A small walking toy of 160 g rests on this floor plate for about half of every step, at up to 90 steps a minute on dry tables. It also ties four upright plates together, each 2.5 mm thick. From the centre of its upper face, with x across and y along the walk, the outer plates stand at x ±18 and the inner ones at x ±10.65. Their tabs, 12 mm wide and 2.5 mm long, point down at y ±33 and y ±18 respectively. Their lower edges have slits 1.3 mm wide and 8.2 mm deep for 2 x 10 mm countersunk wood screws with 4 mm heads, at y ±20 in the outer plates and y 0 in the inner ones. Crank arms sweep past at x ±24.2. The centre of mass lies 45 mm up and 13 mm to the rear, and the toy must not tip at 10°. We need 5,000 a year.

Tabs 2.5 mm long set the thickness: in 2.5 mm plywood they end flush with the face that lies on the table. Where the sheet runs thinner, they stand proud by the difference and the toy rests on their ends. The outer tabs reach x ±19.25, which against a height of 45 mm still gives about 23° sideways before it tips. The laser cuts the outline, eight slots and six holes in one pass, and the countersinks follow.

The slots are 2.8 x 12.2 mm, which leaves 0.3 mm across the ply for its varying thickness and 0.2 mm along the tab. I make the plate 45 mm wide. That leaves 3.1 mm of wood outside the outer slots and 1.7 mm to the crank arms. At 96 mm long it reaches 48 mm to the rear, 35 mm beyond the centre of mass. Sideways, 22.5 mm against a height of 45 mm gives about 26° before it tips.

The screws pass 2.4 mm holes. Their 4 mm heads sit in 4.2 mm countersinks, 0.1 mm below the face, so the toy stands on wood. Each screw then reaches 7.6 mm into its slit and stops short of the root.

The model, in build123d:

```python
"""Sole. Its countersunk face goes to the floor."""

from build123d import *

SIDES = (-1, 1)
PLY = 2.5
TAB = 12
SLOT_PLAY, TAB_PLAY = 0.3, 0.2              # across the ply, and along a tab
SCREW_HOLE = 2.4
COUNTERSINK = 4.2
SIDE_PITCH = 36
SIDE_TAB_Y = 33
SOLE_SCREW_Y = 20
PANEL_WIDTH = 45
PANEL_RADIUS = 2.5
SOLE_LENGTH = 96
CHEEK_FOOT = 48
CHEEK_TAB_Y = (CHEEK_FOOT - TAB) / 2
BOX_WIDTH = 18.8
CHEEK_X = (BOX_WIDTH + PLY) / 2
SIDE_X = SIDE_PITCH / 2
SOLE_SCREWS = [*[(side * CHEEK_X, 0) for side in SIDES], *[(side * SIDE_X, end * SOLE_SCREW_Y) for side in SIDES for end in SIDES]]

with BuildPart() as sole:
    with BuildSketch():
        RectangleRounded(PANEL_WIDTH, SOLE_LENGTH, PANEL_RADIUS)
        for x, y in ((SIDE_X, SIDE_TAB_Y), (CHEEK_X, CHEEK_TAB_Y)):
            with GridLocations(2 * x, 2 * y, 2, 2):
                Rectangle(PLY + SLOT_PLAY, TAB + TAB_PLAY, mode=Mode.SUBTRACT)
    extrude(amount=PLY)
    with Locations(*[(x, y, PLY) for x, y in SOLE_SCREWS]):
        CounterSinkHole(SCREW_HOLE / 2, COUNTERSINK / 2, PLY, 90)

result = sole.part
```
